Pupils join brick beams with this pin and pull them apart again, many times over. Two beams lie face to face. Each is 7.8 mm thick, with a 4.85 mm hole and a counterbore 6.2 mm across and 0.8 mm deep on both faces. Taking the joint between the beams as datum, nothing may stand out beyond 7.8 mm either way. The worst case is a ball-pushing fork that hits a wall, which shears one pin with 60 N. A car holds ten, so the need is 200,000 a year.

The pin needs legs that spring in by hand for years, so it is moulded in acetal. It is 15.6 mm long and 4.8 mm across, with a 3.1 mm bore. A collar 5.9 mm across and 1.5 mm thick fills the two counterbores that meet at the joint and centres the pin.

Each end has a 1 mm slit, 5.6 mm long, and lips 5.4 mm across. To pass the hole each leg moves in by about 0.32 mm, since the corners of its lip touch first, and the slit has room for 0.5. The lips open in the outer counterbore. Their backs lean 45 degrees, so they draw the beams together and let go to a firm pull.

The slits stop 2.2 mm short of the joint, so the full ring takes the shear: 60 N / 10.6 mm² = 5.7 MPa. The mould parts along the axis, and a flat on the collar takes the gate.

The model, in OpenSCAD:

```openscad
// Snap pin. For 4.85 brick holes. The lips' backs lean 45 degrees: they draw the beams together, and let go to a firm pull.

$fn = 96;
eps = 0.01;

RIB_DRAFT = 0.6;  // degrees, on the bore
RIB_SLOPE = tan(RIB_DRAFT);
BEAM_H = 7.8;
SINK_DEEP = 0.8;
PIN_D = 4.8;
PIN_BORE = 3.1;
PIN_COLLAR = 5.9;
PIN_LIP = 5.4;
PIN_SLIT = 1;
PIN_SLIT_L = 5.6;

end = BEAM_H;
collar = SINK_DEEP - 0.05;
catch = BEAM_H - SINK_DEEP - 0.06;
lip = (PIN_LIP - PIN_D) / 2;

module profile() {
    polygon([
        [PIN_BORE / 2, -eps], [PIN_COLLAR / 2, -eps],
        [PIN_COLLAR / 2, collar], [PIN_D / 2, collar],
        [PIN_D / 2, catch], [PIN_LIP / 2, catch + lip],
        [PIN_D / 2 - 0.05, end], [PIN_BORE / 2 + end * RIB_SLOPE, end],
        [PIN_BORE / 2, 0]
    ]);
}

// the lips fade toward the slit, so that the pressed legs pass the hole
module lip_fade() {
    translate([0, 0, BEAM_H / 2])
        linear_extrude(BEAM_H)
            difference() {
                circle(PIN_D);
                hull()
                    for (s = [-1, 1])
                        translate([s * (lip + 0.05), 0]) circle(d = PIN_D);
            }
}

module slit() {
    rotate([90, 0, 0])
        linear_extrude(2 * PIN_D, center = true)
            hull()
                for (s = [-1, 1])
                    translate([0, end + s * (PIN_SLIT_L - PIN_SLIT / 2)]) circle(d = PIN_SLIT);
}

difference() {
    rotate_extrude()
        for (m = [0, 1])
            mirror([0, m, 0]) profile();

    for (m = [0, 1])
        mirror([0, 0, m]) {
            lip_fade();
            slit();
        }

    // a flat on the collar takes the gate
    translate([PIN_D / 2, -PIN_COLLAR / 2, -collar - eps])
        cube([1, PIN_COLLAR, 2 * (collar + eps)]);
}
```
